This is the outer half of a toy robot's left shoulder and upper arm. Sizes run from the ball's centre on the seam, with the arm hanging.

The inner half has a ball of 18.6 mm radius and an arm 23 mm wide. It passes 2.3 × 8 mm screws at 2.5 mm back, 14 up and at 4.5 forward, 18.5 down. Each hole has a recess at the seam, 4.7 mm wide and 0.9 deep.

Two lenses face forward and back, 3 mm up. Their 13 mm domes have 15 mm flanges, 15.25 to 16.45 mm from the centre, with flats 13.7 mm apart across the seam.

The elbow's 2 mm pin lies 36 mm down and ends 6.9 mm outside the seam. There the forearm leaves a slot from the seam to 2.5 mm outside it. A fixed 3 mm rod ends 0.5 mm inside the seam, about 6 mm behind the centre and up to 4 mm above or below it, and must not creep outwards.

The box allows 32 mm outwards. Falls from 0.85 m; 100,000 a year.

Screws, pin and rod lie along the seam's normal, and the seam splits the lens seats, so one mould that opens outwards can form this half. It is a 2 mm ABS shell, injection moulded and gated on top of the ball.

Two bosses meet the inner half's holes. Each has a 4.5 mm spigot, 0.8 mm long, that lines up the seam before the screw bites. Ribs tie the bosses to the shell.

Each lens lies half in this shell. A groove takes its flange, and the flats stop it turning, so it needs no cement.

At the elbow the shell runs out into a flat lug 2.25 mm thick, which leaves 0.25 mm to the forearm. Its 2.05 mm hole supports the pin on this side of the seam. A rib at the seam stands 0.5 mm in front of the fixed rod's end and stops it creeping.

The ball with its knob reaches 22.7 mm outwards, within the 32 allowed. The vents and the knob are decoration. A solid knob would be 4.8 mm thick with the shell under it, more than twice the 2 mm wall, so it would sink as it cools and slow the moulding. The mould's core therefore rises into the knob as a dome 8.6 mm wide, up to 20.7 mm from the seam, and into the stem as a ridge 2 mm wide, up to 19.2 mm. Both leave 2 mm above them. The band at the stem's foot would be about 5 mm thick. Under it the core has a step 10 mm wide, up to 16.5 mm, which leaves 3.6 mm below a crest 1.9 mm wide; where the stem joins the band, a faint sink may remain.

The model, in build123d:

```python
"""Left shoulder outer."""

import math
from functools import cache
from build123d import *

def polar(origin, radius, angle):
    return origin[0] + radius * math.cos(math.radians(angle)), origin[1] + radius * math.sin(math.radians(angle))


def corner(a, b, opposite):
    """The angle between the sides a and b of a triangle."""
    return math.degrees(math.acos((a * a + b * b - opposite * opposite) / (2 * a * b)))


WALL, DRAFT, BOSS_DRAFT, PIN_DRAFT, RIB = 2, 1.5, 0.9, 0.65, 1.2
PILOT_D, SCREW_HOLE_D, LEAD = 1.8, 2.5, 0.4
BOSS_D, SPIGOT, WELL_D, WELL_TUBE_D, SCREW_SEAT = 4.6, 0.8, 5, 7.4, 2.4
LED_D = 3
SHOULDER, SHOULDER_Y, BALL_R, BALL_FLAT = (0, 207), 53, 18.6, 14.3
UPPER_ARM = 36
ARM_R = 11.5
FOREARM_Y = 55.5
LAMP_Z, LAMP_D, LAMP_SEAT, LAMP_LED_Y = 3, 13, 16.5, 5
SHOULDER_SCREWS = [(-2.5, 14), (4.5, -18.5)]
ARM_CRANK = (-7, 168.3)
PIN_D = 2
ROD_D = 3
PLAY = 0.15
ROD_PRESS = 0.03
SHOULDER_DETENT = (3, 8.9, 10.3, 0.7, 55)
CRANK_R = 9
CONROD_L = 37
ROCKER_R = 14
CRANK_SPAN = math.dist(ARM_CRANK, SHOULDER)
ARM_SWING = corner(CRANK_SPAN, ROCKER_R, CONROD_L + CRANK_R) - corner(CRANK_SPAN, ROCKER_R, CONROD_L - CRANK_R)
LINK_R = 6.6
LINK_Y = -7.5
LINK_T = 3.2
LINK_EYE = 2.7
ELBOW_LEVER = 7.2
ARM_FLOOR = -8
TONGUE_Y = -1.9
ELBOW_PIN_Y = -9.1
POST_D = 4.5
HUB_WIRE = (7, 0)


def spot(axis, u, v, h):
    """Outlines drawn across X are in (Y, Z), those across Y in (X, Z), those across Z in (X, Y)."""
    return Vector(*{"X": (h, u, v), "Y": (u, h, v), "Z": (u, v, h)}[axis])


def symmetric(half):
    return [*half, *((-p[0], *p[1:]) for p in reversed(half) if p[0])]


def oblong(u0, u1, v0, v1, radius=0):
    return [(u0, v0, radius), (u1, v0, radius), (u1, v1, radius), (u0, v1, radius)]


def mitres(outline):
    """For each corner, how it moves when all sides move in by 1, and whether it is convex."""
    points = [Vector(*p[:2]) for p in outline]
    turn = math.copysign(1, sum(a.cross(b).Z for a, b in zip(points, points[1:] + points[:1])))
    for before, here, after in zip(points[-1:] + points, points, points[1:] + points[:1]):
        a, b = (here - before).normalized(), (after - here).normalized()
        yield Vector(-a.Y - b.Y, a.X + b.X) * (turn / (1 + a.dot(b))), math.copysign(1, a.cross(b).Z * turn)


def inset(outline, by):
    by = by if isinstance(by, list) else [by] * len(outline)
    return [(p[0] + m.X * d, p[1] + m.Y * d, max(p[2] - convex * d, 0.2) if p[2:] and p[2] else 0) for p, (m, convex), d in zip(outline, mitres(outline), by)]


def stripe(path, width):
    """The outline of a band along a line of points."""
    points = [Vector(*p) for p in path]
    ways = [(b - a).normalized() for a, b in zip(points, points[1:])]
    across = [Vector(-a.Y - b.Y, a.X + b.X) * (width / 2 / (1 + a.dot(b))) for a, b in zip(ways[:1] + ways, ways + ways[-1:])]
    return [(q.X, q.Y) for q in [p + n for p, n in zip(points, across)] + [p - n for p, n in zip(points, across)][::-1]]


def ring(axis, outline, height):
    """A closed wire of lines and corner arcs; height is a number or a function of (u, v)."""
    lift = lambda p: spot(axis, p.X, p.Y, height(p.X, p.Y) if callable(height) else height)
    points, bends = [Vector(*p[:2]) for p in outline], []
    for before, here, after, given in zip(points[-1:] + points, points, points[1:] + points[:1], outline):
        a, b, radius = (before - here).normalized(), (after - here).normalized(), given[2] if given[2:] else 0
        half = math.acos(max(-1, a.dot(b))) / 2
        reach = radius / math.tan(half)
        bends.append([here + a * reach, here + (a + b).normalized() * (radius / math.sin(half) - radius), here + b * reach] if radius else [here])
    edges = []
    for bend, following in zip(bends, bends[1:] + bends[:1]):
        edges += [Edge.make_three_point_arc(*map(lift, bend))] if bend[1:] else []
        edges.append(Edge.make_line(lift(bend[-1]), lift(following[0])))
    return Wire(edges)


def slab(axis, outline, top, wall=0, base=0, bevel=0, edge=0, draft=DRAFT, slope=(0, 0), at=None):
    """A drafted block from base to top. The outline holds at height `at` (the base if not given); the top may slope from the first corner,
    and has a bevel or a rounded edge. With wall: the room inside it, open at the base."""
    way, lean, at = math.copysign(1, top - base), math.tan(math.radians(draft)), base if at is None else at
    first, outline = outline[0], inset(outline, wall)
    base, top = base - way * (wall > 0), top - way * wall * math.hypot(1, *slope)
    bevel, edge = max(bevel - 0.6 * wall, 0), edge - wall
    level = lambda drop: lambda u, v: top - way * drop + slope[0] * (u - first[0]) + slope[1] * (v - first[1])
    shoulder = inset(outline, [way * lean * (level(bevel)(*p[:2]) - at) / (1 - way * lean * (slope[0] * m.X + slope[1] * m.Y)) for p, (m, _) in zip(outline, mitres(outline))])
    rings = [ring(axis, inset(outline, way * lean * (base - at)), base), ring(axis, shoulder, level(bevel))]
    block = Solid.make_loft(rings + [ring(axis, inset(shoulder, bevel), level(0))] if bevel else rings, ruled=True)
    if edge > 0.2:
        crown = max(block.faces(), key=lambda f: f.normal_at().dot(spot(axis, 0, 0, way)))
        block = block.fillet(edge, crown.edges())
    return block


def peg(axis, at, d, base, top, draft=0.5):
    """A round boss or core pin of diameter d at its base; a negative draft widens it."""
    plane = Plane(spot(axis, *at, base), z_dir=spot(axis, 0, 0, math.copysign(1, top - base)))
    if not draft:
        return Solid.make_cylinder(d / 2, abs(top - base), plane)
    return Solid.make_cone(d / 2, d / 2 - abs(top - base) * math.tan(math.radians(draft)), abs(top - base), plane)


def turned(axis, at, profile, side=1):
    """A body of revolution about a line along the axis, from a profile of (radius, height)."""
    plane = Plane(spot(axis, *at, 0), x_dir=(0, 0, -1) if axis != "Z" else (0, -1, 0), z_dir=spot(axis, 0, 0, side))
    return Solid.revolve(Face(ring("Y", profile, 0)), 360, Axis.Z).transform_shape(plane.reverse_transform)


def cap_radius(radius, height):
    return (radius * radius + height * height) / (2 * height)


def dome(axis, at, radius, depth, side=1, wall=0, base=0):
    """A spherical cap on the plane at base, or half a spheroid if it is deeper than its radius; with wall, the room inside it (or a skin round it, if negative)."""
    r, h, past = radius - wall, depth - wall, 1 if wall > 0 else 0
    with BuildPart() as part:
        with BuildSketch(Plane.XZ):
            if h > r:
                Ellipse(r, h)
            else:
                with Locations((0, h - cap_radius(r, h))):
                    Circle(cap_radius(r, h))
            Rectangle(r + 1, h + 1, align=(Align.MIN, Align.MIN), mode=Mode.INTERSECT)
            if past:
                Rectangle(r, past, align=(Align.MIN, Align.MAX))
        revolve(axis=Axis.Z)
    return part.part.solid().transform_shape(Plane(spot(axis, *at, base), x_dir=(0, 0, -1), z_dir=spot(axis, 0, 0, side)).reverse_transform)


def common(shape, limit):
    with BuildPart() as part:
        add(shape)
        add(limit, mode=Mode.INTERSECT)
    return part.part


def upper(axis, shape, side):
    """What lies on one side of the parting plane."""
    return common(shape, slab(axis, oblong(-300, 300, -300, 300), side * 100, draft=0))


def shell(skin, room, spigots=()):
    """A half shell: its skin less the room inside, with the spigots that reach into its mate."""
    with BuildPart() as part:
        add(skin)
        add(room, mode=Mode.SUBTRACT)
        if spigots:
            add(list(spigots))
    return part.part


def wells(axis, places, side):
    return [peg(axis, at, WELL_D, side * SCREW_SEAT, side * 45, -BOSS_DRAFT) for at in places]


def well_tubes(axis, places, side):
    return [peg(axis, at, WELL_TUBE_D, -side * 2, side * 45, -BOSS_DRAFT) for at in places]


def well_holes(axis, places, side):
    return [turned(axis, at, [(0, -3), (BOSS_D / 2 + 0.05, -3), (BOSS_D / 2 + 0.05, SPIGOT + 0.1), (SCREW_HOLE_D / 2, SPIGOT + 0.1), (SCREW_HOLE_D / 2, SCREW_SEAT + 0.5), (0, SCREW_SEAT + 0.5)], side) for at in places]


def bosses(axis, places, side, base=-2):
    return [peg(axis, at, BOSS_D, side * base, side * 45, -BOSS_DRAFT) for at in places]


def pilots(axis, places, side, depth, face=0):
    return [peg(axis, at, PILOT_D + 6 * math.tan(math.radians(PIN_DRAFT)), side * (face - 3), side * depth, PIN_DRAFT) for at in places]


def pin_hole(axis, at, d, mouth, floor, seat=3):
    """A cored hole that leads a pin into a straight seat of diameter d at its far end."""
    way, lead = math.copysign(1, floor - mouth), abs(floor - mouth) - seat
    return turned(axis, at, [(0, way * mouth), (d / 2 + lead * math.tan(math.radians(PIN_DRAFT)), way * mouth), (d / 2, way * floor - seat), (d / 2, way * floor), (0, way * floor)], way)


def lead_in(axis, at, d, mouth, way, depth=LEAD):
    """The chamfer at the mouth of a hole of diameter d, which runs on from there in the direction `way`."""
    return peg(axis, at, d + 2 * depth + 0.2, mouth - 0.1 * way, mouth + (depth + 0.1) * way, 45)


def spigots(axis, places, side):
    r = BOSS_D / 2 - 0.05
    return [turned(axis, at, [(PILOT_D / 2, 0), (r, 0), (r, 0.3 - SPIGOT), (r - 0.3, -SPIGOT), (PILOT_D / 2 + 0.2, -SPIGOT), (PILOT_D / 2, 0.3 - SPIGOT)], side) for at in places]


def rib(axis, path, tip, side, width=RIB):
    """A rib that comes down from the shell's crown to the height tip."""
    return slab(axis, stripe(path, width), side * 45, base=side * tip, draft=-BOSS_DRAFT)


def face_teeth(count, inner, outer, height, flank, grow=0):
    """Radial teeth with sloping flanks that stand on z = 0, one of them on -x; grown, they are the grooves that these click into."""
    half = lambda z: 0.35 + grow + (height - z) / math.tan(math.radians(flank))
    section = symmetric([(half(z), z) for z in (-0.1, height + 2 * grow)])
    tooth = Solid.extrude(Face(ring("X", section, 5 * grow - inner)), (inner - outer - 10 * grow, 0, 0))
    return [tooth.rotate(Axis.Z, 360 * k / count) for k in range(count)]


def arc_slot(radius=LINK_R, middle=180, span=ARM_SWING + 6, width=ROD_D + 0.6):
    """A curved slot on the XY plane; as given, the room for the fixed rod, which also stops the arm at both ends of its swing."""
    with BuildSketch() as slot:
        with BuildLine() as path:
            CenterArc((0, 0), radius, middle - span / 2, span)
        SlotArc(path.line.edges()[0], width)
    return slot.sketch


def link_cup():
    """With the elbow straight, the link's eye lies in this cup and so in line with the fixed rod"""
    top, clear = 180 - ARM_SWING / 2 - 3, LINK_EYE + RIB / 2 + 0.35
    path = [*(polar((0, 0), LINK_R + clear, top + a) for a in (54, 36, 18, 0)), *(polar(polar((0, 0), LINK_R, top), clear, top - a) for a in (35, 70, 105, 140))]
    return rib("Y", path, -LINK_Y - LINK_T - 1.8, -1)


def shoulder_forms(side, wall=0):
    hem = ARM_R + 1 - UPPER_ARM
    if side > 0:
        return [dome("Y", (0, 0), BALL_R, 20, side, wall), slab("Y", oblong(-ARM_R, ARM_R, hem, -5), 11.5, wall, bevel=3),
                slab("Y", [(-8.5, -7), (8.5, -7), (7.5, hem + 0.3), (-7.5, hem + 0.3)], 19.3, wall, bevel=1.5, slope=(0, 0.33))]  # vent plate
    r, flat = BALL_R - wall, BALL_FLAT - wall
    return [turned("Y", (0, 0), [(0, -(wall > 0)), (r, -(wall > 0)), (r - 0.25, 6.5, 17 - wall), (14.3 - 0.7 * wall, flat), (0, flat)], side),
            slab("Y", [(-ARM_R, -5), (-ARM_R, -UPPER_ARM - ARM_R, ARM_R - 0.1), (ARM_R, -UPPER_ARM - ARM_R, ARM_R - 0.1), (ARM_R, -5)], ARM_FLOOR - WALL, wall, edge=3)]


@cache
def shoulder_half(side):
    elbow, hem, eye = (0, -UPPER_ARM), ARM_R + 1 - UPPER_ARM, ELBOW_LEVER + LINK_EYE + 0.25
    with BuildPart() as skin:
        add(shoulder_forms(side) + [upper("Y", turned("X", (0, LAMP_Z), [(0, 11), (12, 11), (8.7, 18.5, 1), (0, 19.1)], way), side) for way in (1, -1)])  # with the lenses' bezels
        if side > 0:
            add([dome("Y", (0, 1.5), 6.3, 5.5, base=17.2), slab("Y", oblong(-2.6, 2.6, -7.5, 0), 21.2, base=16, edge=1.5),  # knob and its stem
                 slab("Y", [(-6.5, -5.8), (-3, -7.3), (3, -7.3), (6.5, -5.8), (6.5, -7.5), (3.5, -9.2), (-3.5, -9.2), (-6.5, -7.5)], 20.1, base=15)])
            add(slab("Y", [(0.4 - ARM_R, hem + 1), (1 - ARM_R, 1 - ARM_R - UPPER_ARM, ARM_R - 1.5), (ARM_R - 1, 1 - ARM_R - UPPER_ARM, ARM_R - 1.5), (ARM_R - 0.4, hem + 1)], FOREARM_Y - SHOULDER_Y - 0.25))  # outer lug of the elbow's fork
            add([slab("Y", oblong(x - 1.9, x + 1.9, z - 0.5, z + 0.5), 18.7 + 0.33 * (z + 7), base=25, draft=2, at=17) for x in (-2.9, 2.9) for z in (-11 - 1.9 * k for k in range(6))], mode=Mode.SUBTRACT)  # vents
        else:
            add([*wells("Y", SHOULDER_SCREWS, side), lead_in("Y", (0, 0), POST_D + PLAY, -BALL_FLAT, 1),
                 *[Pos(0, -BALL_FLAT, 0) * Rot(-90, 0, 0) * groove for groove in face_teeth(*SHOULDER_DETENT, 0.03)]], mode=Mode.SUBTRACT)  # the hub's teeth click into these
    with BuildPart() as room:
        add(shoulder_forms(side, WALL))
        add(slab("Y", oblong(-13.9, 13.9, -60, 30), side * 30, base=-side * 3, draft=0.6, at=0), mode=Mode.INTERSECT)
        ties = [rib("Y", [(x, z), (x * 1.5, z * 1.5) if z > 0 or side > 0 else (ARM_R + 1, z)], -2, side, 2.6 if side > 0 else 4) for x, z in SHOULDER_SCREWS]
        lens_seats = [turned("X", (0, LAMP_Z), [(0, 13), (LAMP_D / 2 + 0.1, 13), (LAMP_D / 2 + 0.1, LAMP_SEAT - 1.4), (LAMP_D / 2 + 1.2, LAMP_SEAT - 1.35), (LAMP_D / 2 + 1.2, LAMP_SEAT + 0.05), (LAMP_D / 2 + 0.1, LAMP_SEAT + 0.1), (LAMP_D / 2 + 0.1, 22), (0, 22)], way) for way in (1, -1)]
        lens_seats = [common(seat, slab("Y", oblong(-30, 30, -30, 30), side * (LAMP_D / 2 + 0.4), base=-side * 2)) for seat in lens_seats]  # flats key the lenses
        if side > 0:
            stop = rib("Y", [(1 - LINK_R, -4), (1 - LINK_R, 4)], -2, side)  # keeps the fixed rod from wandering
            add([*ties, stop, *bosses("Y", SHOULDER_SCREWS, side)], mode=Mode.SUBTRACT)
            add([*lens_seats, *pilots("Y", SHOULDER_SCREWS[:1], side, 9.5), *pilots("Y", SHOULDER_SCREWS[1:], side, 12), peg("Y", elbow, PIN_D + 0.05, -1, 4, 0)])
            add([dome("Y", (0, 1.5), 6.3, 5.5, wall=WALL, base=17.2), slab("Y", oblong(-1, 1, -6, 0), 21.2 - WALL, base=16),  # the core rises into the knob and its stem, so that they don't sink
                 slab("Y", oblong(-5, 5, -9.6, -7), 16.5, base=13)])  # and under the band at the stem's foot
        else:
            add([slab("Y", oblong(-13, 13, -UPPER_ARM - 13, hem - 0.7), TONGUE_Y - 0.2, base=1),  # the fork's gap
                 common(turned("Y", elbow, [(0, -1), (eye + 0.1, -1), (eye, 0.3 - LINK_Y, 0.5), (0, 0.3 - LINK_Y)], side), slab("Y", oblong(-15, -2, -UPPER_ARM - 15, -UPPER_ARM + 15), -12, base=2))])  # room for the link's eye
            add([*ties, link_cup(), *well_tubes("Y", SHOULDER_SCREWS, side), *bosses("Y", [elbow], side, -ARM_FLOOR - 0.6), peg("Y", HUB_WIRE, LED_D + 2.4, -LAMP_LED_Y, -20, -BOSS_DRAFT)], mode=Mode.SUBTRACT)
            add([*lens_seats, *well_holes("Y", SHOULDER_SCREWS, side), peg("Y", elbow, PIN_D - ROD_PRESS, 0, ELBOW_PIN_Y, 0), lead_in("Y", elbow, PIN_D - ROD_PRESS, ARM_FLOOR + 0.6, -1, 0.3),
                 pin_hole("Y", HUB_WIRE, LED_D + 0.1, -3, -16), peg("Y", (0, 0), POST_D + PLAY, -10, -16, 0), Solid.extrude(Plane.XZ.offset(10) * arc_slot().face(), (0, -6, 0))])
    return skin.part, room.part, spigots("Y", SHOULDER_SCREWS, side) if side > 0 else []


@cache
def make_left_shoulder_outer():
    return shell(*shoulder_half(1))


result = make_left_shoulder_outer()
```
